Water reaches a cleaning robot at the free end of a square aluminium boom, 25 mm outside with 1.5 mm walls. A block in the end of this tube has to join the site's supply hose, outside, to the robot's own hose, which runs inside the boom. Both have G1/4 male threads, 9 mm long on the inner hose, and the water is at 4 bar. The hose's weight pulls down with 20 N. If it snags, the robot's drives can pull along the boom with 530 N. The block must come out again to renew the inner hose. The yearly quantity is 200.

The block is both a pipe joint and a plug for the tube. It is milled from 6061 to 21.8 mm square, which leaves 0.2 mm in the 22 mm tube, so it slides in and can't turn while the supply hose is screwed up. The inner hose is screwed in first, since no spanner reaches it in the tube. At 200 a year a milled block needs no tooling of its own.

Both ends are tapped G1/4, 11 mm deep, with at least 4.3 mm of wall outside the thread. An 8 mm bore joins them. The length of 46 mm leaves solid metal round the bore between the two tapped ends.

That middle takes a 3 mm cross hole for a spring pin, 7.5 mm off the axis. It has 2 mm of metal towards the water and 1.9 mm towards the outside. A snagged hose presses the pin on the tube's two walls with 530 / (2 × 3 × 1.5) = 59 MPa, which the aluminium carries. The pin can be driven out for service.

The part in CadQuery (millimetres):

```python
"""Inlet block. G1/4 at both ends: the supply hose outside, the boom's own hose inside."""

import cadquery as cq

G14, G14_PITCH = 13.157, 1.337  # pipe thread G1/4
BOOM_W = 25
BOOM_T = 1.5
PLUG_W = BOOM_W - 2 * BOOM_T - 0.2
INLET_L, INLET_BORE, INLET_TAP, INLET_PIN = 46, 8, 11, (3, 7.5)


def tapped_hole(d, depth, pitch):
    """A blind thread down from z = 0, with its core drilled three pitches deeper."""
    core = round(d - pitch, 1)
    floor = -depth - 3 * pitch
    return (
        cq.Workplane("XZ")
        .polyline([
            (0, floor - 0.3 * core),
            (core / 2, floor),
            (core / 2, -depth),
            (d / 2, -depth),
            (d / 2, 0),
            (0, 0),
        ])
        .close()
        .revolve(360, (0, 0, 0), (0, 1, 0))
    )


thread = (
    tapped_hole(G14, INLET_TAP, G14_PITCH)
    .rotate((0, 0, 0), (0, 1, 0), 90)
    .translate((INLET_L / 2, 0, 0))
)

block = (
    cq.Workplane("XY")
    .box(INLET_L, PLUG_W, PLUG_W)
    .faces(">X").workplane(origin=(0, 0, 0))
    .hole(INLET_BORE)
    .faces(">Z").workplane(origin=(0, INLET_PIN[1], 0))
    .hole(INLET_PIN[0])
    .cut(thread)
    .cut(thread.mirror("YZ"))
)

result = block
```
